- Keeps a row of 4 mm steel balls in the open track of a slide's carriage while the carriage is out of its base.
- Datum: the line of ball centres, at the middle of the row. The balls stand out 2.0 mm from that line.
- The carriage block is 90 mm long. A plastic cap 7.5 mm thick closes each end, and the caps can be grooved to suit this piece.
- Once in the base, it runs in a gutter 1.4 mm wide that ends 3.2 mm from the datum line. It must touch neither balls nor gutter.
- It goes on by hand after the row is filled and must not take a set.
- It carries only the balls' weight and handling knocks, in grease.
- Two per slide, 2,000 a year.

Between the balls at 2.0 mm and the gutter's end at 3.2 mm there is 1.2 mm. A 0.8 mm wire centred 2.55 mm from the line leaves 0.15 mm to the balls and 0.25 mm to the gutter, with 0.3 mm on each flank.

It is bent from hard stainless 301, so the ends can spring over the caps and return. Each end turns through 104° at 1.2 mm centreline radius into a 2.7 mm leg. The 14° past square draws the leg back toward the block, so the wire holds itself without a screw or glue.

Over its hooks the wire is 105 mm long, the same as the block with both caps, so it lies flush with their backs.

The part in build123d (millimetres):

```python
"""Retaining wire. Keeps a loaded row in the carriage's track while the carriage is out of the base. Origin: the middle of the wire; its hooks point to -y."""

import math
from build123d import *

TURN_R, RETURN_D = 3.5, 4.3
TURN_WALL = TURN_R + RETURN_D / 2
BLOCK_L = 90
BLOCK_END = BLOCK_L / 2
CAP_T = 7.5
WIRE_D, WIRE_R, WIRE_ANGLE, WIRE_LEG = 0.8, 1.2, 104, 2.7  # the retaining wire's ends spring into the backs of the caps; its length is held +0.2/0
WIRE_X, WIRE_BEND_Z = TURN_WALL + WIRE_D / 2, CAP_T - WIRE_R - WIRE_D / 2


def wire_hook(r, leg):
    """Start, middle and end of the bend at a retaining wire's end, and the tip of its leg, at radius r, as (x, z): x outward from the centre of the balls' turn, which lies TURN_R inside the line of ball centres, and z out from the block's end face."""
    bend = [(WIRE_X - WIRE_R + r * math.cos(a), WIRE_BEND_Z + r * math.sin(a)) for a in (math.radians(WIRE_ANGLE * k / 2) for k in range(3))]
    way = math.radians(WIRE_ANGLE + 90)
    return [*bend, (bend[-1][0] + leg * math.cos(way), bend[-1][1] + leg * math.sin(way))]


with BuildPart() as wire:
    with BuildLine() as path:
        start, middle, end, tip = [(BLOCK_END + z, x - WIRE_X) for x, z in wire_hook(WIRE_R, WIRE_LEG)]
        ThreePointArc(start, middle, end)
        Line(end, tip)
        mirror(about=Plane.YZ)
        Line((-start[0], 0), (start[0], 0))
    with BuildSketch(Plane(path.wire() @ 0, z_dir=path.wire() % 0)):
        Circle(WIRE_D / 2)
    sweep(path=path.wire())

result = wire.part
```
